Motor current enters through this socket, on top of a servo motor. Heights are above the shaft's axis, x is across, and depth runs back from the frame's end.

- Plug: made for a mouth 24 x 5.4, centred at depth 3.9, with grooves in its ends and in its rear side at x = -8.5, -0.5 and 10.5. It seals on the rim and must not enter turned round.
- Four flat contacts, 0.8 thick and 2.4 wide, at x = 9.5 (earth), 5.3, 1.1 and -3.1. Phase tips at 36.5, earth at 38.2. The phase legs run down to 24 and forward to a board whose rear face is at -1.4, where they are soldered. The earth contact ends in an eye at 25, where a lead to the frame is soldered.
- Housing: window 27.6 wide in front, closing in by 3° a side, 7.5 deep, open to the front and top, the top at 39.5. A groove at each end, 1.2 deep and 2.8 high, is centred at 36.
- 200 V, 16.6 A peak, 100 °C.
- 30,000 sets a year.

The contacts must stay put, sealed and insulated, so I mould the body over all four. PBT-GF30 V0 stands the heat and doesn't feed a flame.

The outside is 27.4 by 7.4 mm with the window's 3° draft, 0.1 mm clear of its sides and back. An elastic sealant closes that gap and the joint with the frame, so that no water gets in round the socket. A tongue at each end, 1.2 proud and 2.6 high, sits in the housing's grooves and takes the plug's push and pull. The rim is a level land at 39.25, just under the housing's top, for the plug's seal.

The mouth is 7.95 deep, so even the earth tip ends 1 mm below the rim. Three ribs, 0.9 proud on the rear wall, match the plug's grooves and are not symmetrical; a turned plug stops on them at the rim.

Below the floor an apron encloses the phase legs down to 22.3, and a collar holds the earth contact. The apron is cut back in front, which leaves room for the soldering iron over the board.

The part in CadQuery (millimetres):

```python
"""Power socket. Moulded over its four contacts."""

import math

import cadquery as cq

FLANGE = 80
RING_Z = 77.5
STOCK = 0.5
CORE_DRAFT = 3
MOULD_DRAFT = 1
STACK_Z = 22
ROTOR_SHEET, ROTOR_SHEETS = 0.5, 94
STACK = ROTOR_SHEET * ROTOR_SHEETS
STACK_MID = STACK_Z + STACK / 2
PUNCH_R = 0.3
BOBBIN_L = 58
SOCKET_W, SOCKET_L, SOCKET_Z, LAND_W, LAND_L, LAND_H = 24, 5.4, 81.4, 27.4, 7.4, 39.25
KEY_RIBS, KEY_RIB_W, KEY_RIB_H, END_RIB = (-8.5, -0.5, 10.5), 1, 0.9, (0.4, 1.6)
SOCKET_FLOOR = 31.3
SOCKET_WALL = 2.1
TONGUE = (1.2, 2.6)
TONGUE_H = 36
APRON_W, APRON_T, APRON_Z, APRON_H = 12, 3.2, 79.2, 22.3
CONTACT_T, BLADE_W, TAIL_W, TAIL_H, PHASE_TIP = 0.8, 2.4, 1.2, 24, 36.5
EARTH_TIP, EARTH_X = 38.2, 9.5  # the earth blade is the longest, and makes first
CONTACT_PITCH, ANCHOR, EYE_D, EYE_H = 4.2, 0.8, 1.4, 25
EYE_Z = APRON_Z + (ANCHOR + BLADE_W) / 2
CONTACT_X = {name: EARTH_X - k * CONTACT_PITCH for k, name in enumerate(("PE", "U", "V", "W"))}
TAIL_PROUD = 0.2
LINK_BOARD_Z = STACK_MID + BOBBIN_L / 2


def upward(x, y, z):
    """A plane on top of the motor, with its normal up."""
    return cq.Plane(origin=(x, y, z), xDir=(1, 0, 0), normal=(0, 1, 0))


def rounded(width, length, radius):
    return cq.Sketch().rect(width, length).vertices().fillet(radius)


def blade(tip):
    """From the rear edge over the point to the anchor in the socket's floor. X runs to the rear, Y up from that floor."""
    half, top = BLADE_W / 2, tip - SOCKET_FLOOR
    return [(half, top - half), (half / 2, top), (-half / 2, top), (-half, top - half), (-half, -ANCHOR), (-half - ANCHOR, -ANCHOR)]


def punched(points):
    """A strip of contact sheet, with its corners rounded below the socket's floor."""
    strip = cq.Workplane("XY").polyline(points).close().extrude(CONTACT_T)
    return strip.edges("|Z").filter(lambda e: e.Center().y < 0).fillet(PUNCH_R)


def make_phase_contact():
    """Shoulder, anchor and leg lie in the socket's plastic, which takes the plug's push and pull; the tail goes to the board"""
    half, end = BLADE_W / 2, LINK_BOARD_Z - TAIL_PROUD - SOCKET_Z
    upper, lower = (TAIL_H - SOCKET_FLOOR + side * TAIL_W / 2 for side in (1, -1))
    return punched([*blade(PHASE_TIP), (-half - ANCHOR, -ANCHOR - TAIL_W), (-half, -ANCHOR - TAIL_W), (-half, upper), (end, upper), (end, lower),
                    (TAIL_W - half, lower), (TAIL_W - half, -ANCHOR), (half, -ANCHOR)])


def earth_blank():
    front, rear, end = APRON_Z - SOCKET_Z, BLADE_W / 2, EYE_H - SOCKET_FLOOR - APRON_T / 2
    return punched([*blade(EARTH_TIP)[:-1], (front - ANCHOR, -ANCHOR), (front - ANCHOR, -ANCHOR - TAIL_W), (front, -ANCHOR - TAIL_W),
                    (front, end), (rear, end)])


def make_earth_contact():
    """The earth lead is hooked through its eye and soldered, so that no printed track lies in the earth's way"""
    eye = cq.Workplane("XY").center(EYE_Z - SOCKET_Z, EYE_H - SOCKET_FLOOR).circle(EYE_D / 2).extrude(CONTACT_T)
    return earth_blank().cut(eye)


def contact_place(name):
    """Where a contact lies in the power socket."""
    return cq.Location((CONTACT_X[name] + CONTACT_T / 2, 0, 0), (0, -90, 0))


def power_socket_mouth():
    """Three ribs on the rear wall stop a plug that is turned round at the rim; one at each end guides it."""
    depth = LAND_H - SOCKET_FLOOR
    # The ribs are thicker at the floor, by the draft
    grow = 2 * depth * math.tan(math.radians(MOULD_DRAFT))
    mouth = (
        cq.Workplane("XZ", origin=(0, depth, 0))
        .placeSketch(rounded(SOCKET_W, SOCKET_L, 0.6))
        .extrude(depth, taper=MOULD_DRAFT)
    )
    key_ribs = (
        cq.Workplane(upward(0, 0, 0))
        .pushPoints([(x, -SOCKET_L / 2) for x in KEY_RIBS])
        .rect(KEY_RIB_W + grow, 2 * KEY_RIB_H + grow)
        .extrude(depth, taper=MOULD_DRAFT)
    )
    end_ribs = (
        cq.Workplane(upward(0, 0, 0))
        .pushPoints([(-SOCKET_W / 2, 0), (SOCKET_W / 2, 0)])
        .rect(2 * END_RIB[0] + grow, END_RIB[1] + grow)
        .extrude(depth, taper=MOULD_DRAFT)
    )
    return mouth.cut(key_ribs).cut(end_ribs)


def power_socket_body():
    """The origin is the middle of the mouth's floor."""
    front, apron, bottom = RING_Z - SOCKET_Z, APRON_Z - SOCKET_Z, APRON_H - SOCKET_FLOOR
    top = FLANGE / 2 + 2 - SOCKET_FLOOR
    body = (
        cq.Workplane("XY", origin=(0, (top - SOCKET_WALL) / 2, front))
        .rect(LAND_W, top + SOCKET_WALL)
        .extrude(LAND_L, taper=CORE_DRAFT)
    )
    # A tongue at each end
    tongues = (
        cq.Workplane("XY", origin=(0, TONGUE_H - SOCKET_FLOOR, front))
        .rect(LAND_W + 2 * TONGUE[0], TONGUE[1])
        .extrude(LAND_L, taper=CORE_DRAFT)
    )
    # Level land for the plug's seal
    above = cq.Workplane(upward(0, LAND_H - SOCKET_FLOOR, 0)).rect(2 * LAND_W, 2 * LAND_W).extrude(LAND_W)
    body = body.union(tongues).cut(above)
    # Apron round the legs of the phases, and a collar round the earth contact's anchor
    legs = (
        cq.Workplane("XY", origin=(CONTACT_X["V"], bottom / 2, front))
        .placeSketch(rounded(APRON_W, -bottom, 1))
        .extrude(apron + APRON_T - front, taper=MOULD_DRAFT)
    )
    collar = (
        cq.Workplane("XY", origin=(EARTH_X, -APRON_T / 2, front))
        .placeSketch(rounded(2 * APRON_T, APRON_T, 0.6))
        .extrude(apron + APRON_T - front, taper=MOULD_DRAFT)
    )
    body = body.union(legs).union(collar)
    # Room for the soldering iron between apron and board
    return body.cut(apron_relief()).cut(power_socket_mouth())


def apron_relief():
    front, apron, top = RING_Z - SOCKET_Z, APRON_Z - SOCKET_Z, -APRON_T - STOCK
    return (
        cq.Workplane("YZ")
        .polyline([(top, front), (top - 1, apron), (-SOCKET_FLOOR, apron), (-SOCKET_FLOOR, front)])
        .close()
        .extrude(LAND_W, both=True)
    )


phase, earth = make_phase_contact(), make_earth_contact()
socket = power_socket_body()
for name in CONTACT_X:
    contact = earth if name == "PE" else phase
    socket = socket.cut(cq.Workplane(obj=contact.val().moved(contact_place(name))))

result = socket
```
